The finger of a gripper for fruit and bottles should wrap itself round what it touches, with no drive of its own. The datum is the middle of its root.

- The root sits between two flat plates 20 apart. Inside it goes a hard core, 20 long and 7.4 high, 25.6 wide at its lower edge and 28.2 at its upper one, tapering by 0.6° a side toward one end. The core takes the screws, and the root must hold on to it.
- The finger must reach at least 70 mm below the datum, and no more than 90.
- Goods are 30 to 60 mm across, or thin ones held at the tip.
- Force on the contact face: 15 N near its middle, 8 N at the tip.
- A rubber cover goes over the tip and hooks in behind the contact face from both sides.
- Dry rooms; 2,000 a year.

A solid rubber finger would bend away from the goods. I use a narrow triangle instead: two bands, 2.2 mm thick, joined by six ribs. When one band is pressed, the ribs make the other follow, and the tip curls toward the load.

For this the ribs must swing but not buckle. They are 2.7 mm thick in the middle and thin down to 1.1 mm hinges at the bands. The last two are too short for a thick part and stay at 1.1 mm. The open windows between them also give the cover its hold.

TPU is tough enough for the hinges and can be injection moulded. The mould parts in the middle plane, with 0.6° of draft both ways. The width falls from 20 mm at the root to 13 mm at the tip, which lies 80.5 mm below the datum.

The root is a closed loop, about 2 mm thick. Its opening is 0.2 mm smaller all round than the core, so it is stretched over it.

The model, in CadQuery:

```python
"""Finger. Two bands joined by hinged ribs, drafted both ways from z = 0. The band at -x touches the work."""

from math import cos, radians, sin, tan
import cadquery as cq

FINGER_L, ROOT_H, ROOT_HALF, FLANK_ANGLE = 86, 11, 14.5, 10
ROOT_W, TIP_W = 20, 13
BAND_T, LOOP_T = 2.2, 2
RIB_COUNT, RIB_FIRST, RIB_PITCH = 6, 16.1, 10.2
RIB_T, HINGE_T, HINGE_L, RIB_RAMP, HINGE_R = 2.7, 1.1, 3.4, 1.3, 0.5
TIP_ROOM_END = 72  # where the last window ends under the cap
STUD_D, STUD_H, STUD_PITCH, STUD_ROWS, STUD_COLUMNS = 1.6, 0.25, 3, 4, 6  # on the bare root only
DRAFT = 0.6
CORE_R = 1
SLOPE = tan(radians(FLANK_ANGLE))
TIP_Y = ROOT_H / 2 - FINGER_L
RIB_YS = [-RIB_FIRST - k * RIB_PITCH for k in range(RIB_COUNT)]


def half_depth(y):
    """From the finger's middle line to the outside of a band."""
    return ROOT_HALF + (y + ROOT_H / 2) * SLOPE


def half_width(y):
    """From the finger's parting plane to its side, below the root."""
    return ROOT_W / 2 + (y + ROOT_H / 2) * (ROOT_W - TIP_W) / 2 / (FINGER_L - ROOT_H)


def finger_outline(top=ROOT_H / 2):
    """Root, both flanks and the round tip."""
    lean = radians(FLANK_ANGLE)
    apex = -ROOT_H / 2 - ROOT_HALF / SLOPE
    tip_r = (TIP_Y - apex) / (1 / sin(lean) - 1)
    return (
        cq.Sketch()
        .polygon([(0, apex), (half_depth(top), top), (-half_depth(top), top), (0, apex)])
        .vertices("<Y")
        .fillet(tip_r)
        .reset()
        .vertices(">Y")
        .fillet(HINGE_R)
        .reset()
    )


def rib_middles():
    """The thick middles of the ribs, from z = 0 up. Their ramps run on to a point inside the hinges."""
    middles = []
    for y in RIB_YS:
        thick = half_depth(y) - BAND_T - HINGE_L - RIB_RAMP
        if thick > 0:
            point, h = thick + RIB_RAMP * RIB_T / (RIB_T - HINGE_T), RIB_T / 2
            side = [(-point, y), (-thick, y - h), (thick, y - h), (point, y), (thick, y + h), (-thick, y + h)]
            middles.append(cq.Sketch().polygon(side + side[:1]))
    return cq.Workplane("XY").placeSketch(*middles).extrude(ROOT_W / 2, taper=DRAFT)


def finger_windows():
    """The rooms between root, hinges and tip, from z = 0 down to their wide ends."""
    grow = ROOT_W / 2 * tan(radians(DRAFT))
    roofs = [-ROOT_H / 2] + [y - HINGE_T / 2 for y in RIB_YS]
    floors = [y + HINGE_T / 2 for y in RIB_YS] + [-TIP_ROOM_END]
    rooms = []
    for roof, floor in zip(roofs, floors):
        low, high = floor - grow, roof + grow
        x_low, x_high = (half_depth(y) - BAND_T + grow / cos(radians(FLANK_ANGLE)) for y in (low, high))
        room = cq.Sketch().polygon([(-x_low, low), (x_low, low), (x_high, high), (-x_high, high), (-x_low, low)])
        # the last window keeps sharp corners at the tip
        room = room.vertices(">Y") if floor == -TIP_ROOM_END else room.vertices()
        rooms.append(room.fillet(HINGE_R + grow).reset())
    return (
        cq.Workplane("XY", origin=(0, 0, -ROOT_W / 2))
        .placeSketch(*rooms)
        .extrude(ROOT_W / 2, taper=DRAFT)
    )


def finger_taper(grow=0):
    """The finger's width from root to tip, as a prism across its depth."""
    end = TIP_Y - ROOT_H
    side = [(ROOT_H, ROOT_W / 2 + grow), (-ROOT_H / 2, ROOT_W / 2 + grow), (end, half_width(end) + grow)]
    return (
        cq.Workplane("YZ")
        .polyline(side + [(y, -z) for y, z in reversed(side)])
        .close()
        .extrude(2 * ROOT_HALF, both=True)
    )


def core_blank(grow=0):
    """The opening in the root's loop, which tapers toward +z. Grown by 0.2, it is the core without its holes."""
    top = ROOT_H / 2 - LOOP_T + grow
    corners = [
        (s * (half_depth(y) - BAND_T + grow), y)
        for s, y in ((-1, -top), (1, -top), (1, top), (-1, top))
    ]
    outline = cq.Sketch().polygon(corners + corners[:1]).vertices().fillet(CORE_R).reset()
    return (
        cq.Workplane("XY", origin=(0, 0, -ROOT_W / 2))
        .placeSketch(outline)
        .extrude(ROOT_W, taper=DRAFT)
    )


taper, socket = finger_taper(), core_blank()
finger = (
    cq.Workplane("XY")
    .placeSketch(finger_outline())
    .extrude(ROOT_W / 2, taper=DRAFT)
    .cut(finger_windows().mirror("XY"))
    .union(rib_middles())
    .mirror("XY", union=True)
    .intersect(taper)
    .cut(socket)
)

band = (
    cq.Location((-half_depth(0), 0, 0))
    * cq.Location((0, 0, 0), (0, 0, 1), FLANK_ANGLE)
    * cq.Location((STUD_H, -STUD_PITCH / 2, 0))
    * cq.Location((0, 0, 0), (0, 1, 0), -90)
)
stud = cq.Solid.makeCone(STUD_D / 2 + STUD_H, STUD_D / 2 - STUD_H, 2 * STUD_H)
studs = (
    cq.Workplane(cq.Plane(band))
    .rarray(STUD_PITCH, STUD_PITCH, STUD_COLUMNS, STUD_ROWS)
    .eachpoint(lambda loc: stud.moved(loc), True)
)

result = finger.union(studs)
```
